- Main half of a gearbox that raises a toy robot's legs; a lid closes it at x = 9.
- Datum: x from centre plane, y from rear axle, z from floor, in mm.
- Motor: 20.1 × 15.1 × 25, nose 6.15, axis (y -2.9, z 37.2), front face x 4.2, tail toward -x.
- Gears turn on 2 mm pins that end at x 13.3. Output: (-54, 32.2), 20 long, gear from x -2. Three more: y -43.5, -33, -22.5 at z 32.2, 14 long, gears from x 2.15, 6.05, 8.15. Idler: (-10.1, 35.4), 8 long, from x 10.35.
- Leg shaft: (-61, 21), 8 mm bush through the side, 18.1 mm gear at x ±2, 0.15 N m at most.
- Roof turns on a 2 mm pin at (-16, 48.8); its arms start at x ±15.6.
- Below: battery bay to z 22.4, from y -53.1 to -6.9, its upper front edge rounded to 8.4 mm, and a screw post at (x -22, y -42), top z 28.
- Below the motor: the wheel drive's cover, top z 27.9. A fin on it stands 0.15 mm behind the motor's can and keeps the motor in.
- 200,000 a year.

The gear centres must stay true to each other, so one piece holds the motor, all five pins and one end of the leg shaft. ABS, injection moulded, opening along the pins, makes every bore in the direction of draw.

- Posts rise from the 1.2 mm side wall, or for the idler from the motor's front wall, to 0.15 mm short of each gear. Their blind seats hold 2.7 to 8.7 mm of pin, and the lid steadies the other end. Four posts are cored from outside, which avoids thick roots.
- The motor slides in from the side through a pocket with 0.08 mm a side at its inner end, against a wall with a hole for its nose.
- The leg's bush runs in an 8.25 mm bore. The leg shaft's gear reaches past the case's outline, so the walls are open round it in front, below and behind, from x -2.6 to the lid.
- A boss carries the roof's pin and stops 0.2 mm short of the roof's arm.
- The ear for the chassis screw has an open slot in place of a hole. A hole would lie across the draw and need a slide.
- Three 4 mm bosses take the lid's screws.

The part in build123d (millimetres):

```python
"""Lift case."""

import math
from build123d import *

WALL = 1.4
DRAFT = 1
FINE = 0.6  # draft on ribs, bosses and seats
PIN = 2  # steel axles and hinge pins
RUN = 2.2  # moulded bore in which a pin turns
PILOT = 1.6
PILOT_DEPTH = 6
CLEAR = 2.3
BOSS = 4
HIP = (-61, 21)  # the leg shaft, (y, z)
DECK = (-16, 48.8)  # the roof's pin, (y, z)
EAR_SCREW = (22, -42)
EAR_Z = 28
BAY_TOP = 22.4
MOTOR_D = 20.1
MOTOR_FLATS = 15.1
MOTOR_NOSE = (6.15, 1.6)
MODULE = 0.5
HIP_MODULE = 0.8
SHIFT = 0.35
LIFT_FACES = (3.6, 1.8, 1.8, 1.8)  # the lift's large wheels, from the output back
GEAR_GAP = 0.3
PINION_TEETH = 9
SMALL_TEETH = 10
IDLER_TEETH = 20
LIFT_TEETH = 32
OUTPUT_TEETH = 12
CLUTCH_TEETH = 21
OUTPUT_ANGLE = 58
IDLER_ANGLE = 14.3
CASE_X = 13.6
CASE_WALL = 1.2
CASE_SEAM = 9
CASE = [(-73.4, 10, 2), (-65, 10, 2), (-56, 14.5, 2), (-53.3, 19.3), (-48, BAY_TOP), (-17, BAY_TOP, 2), (-11, 28.1), (8.8, 28.1, 3), (8.8, 46.3, 3), (-10.5, 46.3),
        (-13, 51.8, 2.5), (-24, 51.8, 2.5), (-31, 44.6), (-51.3, 44.6, 2), (-52.3, 42), (-61.2, 42, 6), (-66.2, 29), (-73.4, 15.5, 2)]
CASE_SCREWS = [(-70.2, 13), (-48.7, 41.6), (-27.7, 41.6)]
LIFT_MOTOR_X = 4.2
CLUTCH_W = 4
BUSH_D = 8
GOOSE_X = (15.6, 19)


def polar(centre, length, angle):
    return centre[0] + length * math.cos(math.radians(angle)), centre[1] + length * math.sin(math.radians(angle))


def heading(a, b):
    return math.degrees(math.atan2(b[1] - a[1], b[0] - a[0]))


OUTPUT_AT = polar(HIP, HIP_MODULE * (CLUTCH_TEETH + OUTPUT_TEETH) / 2, OUTPUT_ANGLE)
LIFT_AT = [polar(OUTPUT_AT, k * MODULE * (LIFT_TEETH + SMALL_TEETH) / 2, 0) for k in (1, 2, 3)]
IDLER_AT = polar(LIFT_AT[-1], MODULE * ((LIFT_TEETH + IDLER_TEETH) / 2 - SHIFT), IDLER_ANGLE)
LIFT_MOTOR_AT = polar(IDLER_AT, MODULE * ((IDLER_TEETH + PINION_TEETH) / 2 + SHIFT), IDLER_ANGLE)
GEAR_PLANES = [CLUTCH_W / 2 + 0.25 + sum(LIFT_FACES[:k]) + k * GEAR_GAP for k in range(4)]  # where each large wheel begins
GEAR_ENDS = [start + face for start, face in zip(GEAR_PLANES, LIFT_FACES)]


def spot(axis, u, v, level):
    return Vector({"X": (level, u, v), "Y": (u, level, v), "Z": (u, v, level)}[axis])


def tan(angle):
    return math.tan(math.radians(angle))


def box(u0, u1, v0, v1, *radius):
    return [(u0, v0, *radius), (u1, v0, *radius), (u1, v1, *radius), (u0, v1, *radius)]


def inset(points, by):
    """The outline moved inward, with mitred corners."""
    sense = math.copysign(1, sum(a[0] * b[1] - b[0] * a[1] for a, b in zip(points, points[1:] + points[:1])))
    moved = []
    for a, b, c in zip(points[-1:] + points, points, points[1:] + points[:1]):
        bend = (heading(b, c) - heading(a, b) + 180) % 360 - 180
        corner = polar(b, by / math.cos(math.radians(bend / 2)), heading(a, b) + bend / 2 + 90 * sense)
        moved.append((*corner, *(max(r - by * math.copysign(1, bend * sense), 0.4) for r in b[2:])))
    return moved


def outline(points, level, axis="Z"):
    """A closed wire through (u, v) or (u, v, corner radius)."""
    ends, edges = [], []
    for a, b, c in zip(points[-1:] + points, points, points[1:] + points[:1]):
        bend = (heading(b, c) - heading(a, b) + 180) % 360 - 180
        if len(b) > 2:
            run = b[2] * tan(abs(bend) / 2)
            crest = polar(b, run * tan(abs(bend) / 4), heading(a, b) + bend / 2 + math.copysign(90, bend))
            ends.append([polar(b, run, heading(b, a)), crest, polar(b, run, heading(b, c))])
        elif abs(bend) > 1e-6:
            ends.append([b])
    for here, after in zip(ends, ends[1:] + ends[:1]):
        if len(here) == 3:
            edges.append(Edge.make_three_point_arc(*(spot(axis, *p, level) for p in here)))
        edges.append(Edge.make_line(spot(axis, *here[-1], level), spot(axis, *after[0], level)))
    return Wire(edges)


def prism(points, start, end, axis="Z", draft=DRAFT):
    """The outline at level start, extruded to level end; its sides lean in by the draft."""
    way = spot(axis, 0, 0, end - start)
    solid = Solid.extrude(Face(outline(points, start, axis)), way)
    if not draft:
        return solid
    sides = [f for f in solid.faces() if abs(f.normal_at().dot(way.normalized())) < 0.5]
    return solid.draft(sides, Plane(spot(axis, 0, 0, start), z_dir=way), draft)


def rod(at, d, start, end, axis="Z", draft=0):
    """A round boss or hole, d across at level start; it narrows toward level end by the draft."""
    plane, length = Plane(spot(axis, *at, start), z_dir=spot(axis, 0, 0, end - start)), abs(end - start)
    return Solid.make_cone(d / 2, d / 2 - length * tan(draft), length, plane) if draft else Solid.make_cylinder(d / 2, length, plane)


def post(at, d, tip, root, axis="Z"):
    """A drafted boss, d across at its tip."""
    return rod(at, d, tip, root, axis, -FINE)


def bore(at, d, mouth, floor, axis="Z", draft=0):
    """A hole with a lead-in at its mouth."""
    way = math.copysign(1, floor - mouth)
    return rod(at, d, mouth, floor, axis, draft) + rod(at, d + 0.6, mouth - 0.05 * way, mouth + 0.3 * way, axis, 45)


def pilot(at, mouth, floor, axis="Z"):
    """The drafted hole in which a screw forms its thread."""
    return bore(at, PILOT + 0.06, mouth, floor, axis, FINE)


def cut(*solids):
    add(list(solids), mode=Mode.SUBTRACT)


def case_ear(side):
    x, y = EAR_SCREW
    ear = [(CASE_X - 0.5, y - 4), (x + 2.6, y - 3.2), (x + 2.6, y - CLEAR / 2 - 0.05), (x - CLEAR / 2, y - CLEAR / 2 + 0.05, 1),
           (x - CLEAR / 2, y + CLEAR / 2 - 0.05, 1), (x + 2.6, y + CLEAR / 2 + 0.05), (x + 2.6, y + 3.2), (CASE_X - 0.5, y + 4)]
    solid = prism(ear, EAR_Z - 1, EAR_Z + 3, draft=0) & prism(box(y - 6, y + 6, EAR_Z - 0.09, EAR_Z + 1.69), CASE_X - 0.5, x + 3, "X", FINE)
    return solid if side > 0 else solid.mirror(Plane.YZ)


def motor_pocket(grow):
    y, z = LIFT_MOTOR_AT
    return box(y - MOTOR_D / 2 - grow, y + MOTOR_D / 2 + grow, z - MOTOR_FLATS / 2 - grow, z + MOTOR_FLATS / 2 + grow, 2.5 + grow)


def gear_seats():
    """Each gear pin's place, and the x between which its gear runs."""
    lifts = [(at, GEAR_PLANES[k] - 0.1, GEAR_ENDS[k + 1]) for k, at in enumerate(LIFT_AT)]
    return [(OUTPUT_AT, -CLUTCH_W / 2, GEAR_ENDS[0]), *lifts, (IDLER_AT, GEAR_PLANES[3], GEAR_ENDS[3])]


def pin_seat(at, mouth, floor):
    """A drafted blind hole that locates a gear pin's end."""
    return bore(at, PIN + 0.04 + 2 * abs(floor - mouth) * tan(FINE), mouth, floor, "X", FINE)


def gear_pin(at):
    """Where a gear pin begins, and its length."""
    length = 8 if at == IDLER_AT else 20 if at == OUTPUT_AT else 14
    return CASE_X - 0.3 - length, length


floor = -CASE_X + CASE_WALL
with BuildPart() as case:
    add([prism(CASE, CASE_SEAM, -CASE_X, "X", FINE), case_ear(-1), post(DECK, 4.6, -GOOSE_X[0] + 0.2, -CASE_X + 0.1, "X")])
    room = prism(inset(CASE, 1.1), CASE_SEAM + 0.01, floor, "X", FINE)
    cut(room - prism(motor_pocket(1.3), LIFT_MOTOR_X + CASE_WALL, floor - 1, "X", -FINE))
    cut(prism(motor_pocket(0.08), LIFT_MOTOR_X, -CASE_X - 1, "X", -FINE), rod(LIFT_MOTOR_AT, MOTOR_NOSE[0] + 0.1, 0, 8, "X"))
    cut(post(HIP, 18.8, -CLUTCH_W / 2 - 0.6, CASE_SEAM + 1, "X"), bore(HIP, BUSH_D + 0.25, floor, -CASE_X - 1, "X"))
    for at, start, _ in gear_seats():
        add(post(at, BOSS, start - 0.15, floor - 0.1 if at != IDLER_AT else LIFT_MOTOR_X + 0.5, "X"))
        cut(pin_seat(at, start - 0.15, gear_pin(at)[0]))
    cut(*(rod(at, PIN, -CASE_X - 0.1, gear_pin(at)[0] - WALL, "X", FINE) for at in (OUTPUT_AT, *LIFT_AT)))
    add([post(at, BOSS, CASE_SEAM, floor - 0.1, "X") for at in CASE_SCREWS] + [post(DECK, 4.2, floor + 3, floor - 0.1, "X")])
    cut(*(rod(at, PIN, -CASE_X - 0.1, 0, "X", FINE) for at in CASE_SCREWS))
    cut(*(pilot(at, CASE_SEAM, CASE_SEAM - PILOT_DEPTH, "X") for at in CASE_SCREWS), bore(DECK, RUN + 0.08, -GOOSE_X[0] + 0.2, floor + 4, "X", FINE))

result = case.part
```
